- Bracket that carries the deck's side overhang on a rail cart, and ties the side's two skirt rails to the main beam.
- Measured from the beam's outer face (x = 0) and the deck's underside (z = 0), downward negative.
- The beam's face reaches down to z = -400, and a weld seam must fit at its lower edge.
- The skirt rails' inner faces are at x = 160: one from z = 0 to -80, one from z = -367 to -427.
- At half of the positions a fork tube comes out of the beam's face from z = -80 to -160, with its side 3 mm from the bracket. It is welded to that face before the bracket is fitted.
- A 10 mm round bar runs through at x = 90, z = -198, and needs support. Cables in a slim conduit are tied on top of it.
- A pallet-truck wheel of 5 kN may stand at the deck's edge. Pallets knock the skirt.
- Needed: 480 a year, one shape for all positions.

One flat plate can reach the beam, the deck and both rails, so this is a laser-cut web of 10 mm S235 with no folds.

Its outer edge is 427 mm high and backs both rails over their full height. At the beam it is 390 mm high, which stops 10 mm above the beam's lower edge and leaves a land for the weld. The lower edge slopes between the two, with a level foot 50 mm wide at the rail.

The 5 kN wheel bends the root by 5 x 0.16 = 0.8 kN m, only 5 MPa even at the notch for the fork tube. Strength would allow a thinner plate.

A 50 mm hole lets the cables through. It is set so that the round bar lies on the hole's bottom, which holds the bar for welding and leaves 40 mm above it for the conduit.

The edge at the beam has a notch 15 mm deep from z = -60 to -180, with rounded corners. A straight edge would land on the fork tube's weld seam, which needs more than the 3 mm between them. The notch raises the root's stress from 3 to 5 MPa, which is still low.

The model, in CadQuery:

```python
"""Outrigger. Drawn with y as the height; the brief's x = 0, z = 0 lies at x = 825, y = 509."""

import cadquery as cq

WIDTH = 2000
TREAD_R, FLANGE_R = 150, 170  # wheel
RAIL_TOP = FLANGE_R - TREAD_R
DECK_Z = RAIL_TOP + 500
TREAD_T = 3
DECK_T = 8  # load plate under the chequer
FRAME_TOP = DECK_Z - TREAD_T - DECK_T
SKIRT_T = 5
FORK_Z = 389
PLATE = 10
FRAME_X = WIDTH / 2 - SKIRT_T
RAIL_X = FRAME_X - PLATE
BEAM_OUT = 825
BEAM_DEPTH = 400
BEAM_Z = FRAME_TOP - BEAM_DEPTH
WELD_LAND = 10
FORK_TUBE = (180, 80, 8)
LOW_RAIL_Z = 82
TIE_BAR_D = 10
LOOM_X = 915
LOOM_Z = 325
LOOM_HOLE = 50
LOOM_OFF = 14


plate = (
    cq.Workplane("XY")
    .polyline([(BEAM_OUT, BEAM_Z + WELD_LAND), (RAIL_X - 50, LOW_RAIL_Z), (RAIL_X, LOW_RAIL_Z), (RAIL_X, FRAME_TOP), (BEAM_OUT, FRAME_TOP)])
    .close()
    .extrude(PLATE / 2, both=True)
)

cutouts = (
    cq.Workplane("XY")
    .moveTo(LOOM_X, LOOM_Z - LOOM_OFF + (LOOM_HOLE - TIE_BAR_D) / 2)
    .circle(LOOM_HOLE / 2)
    .moveTo(BEAM_OUT, FORK_Z)
    .slot2D(FORK_TUBE[1] + 40, 30, 90)  # clears the fork tube's weld
    .extrude(PLATE, both=True)
)

result = plate.cut(cutouts)
```
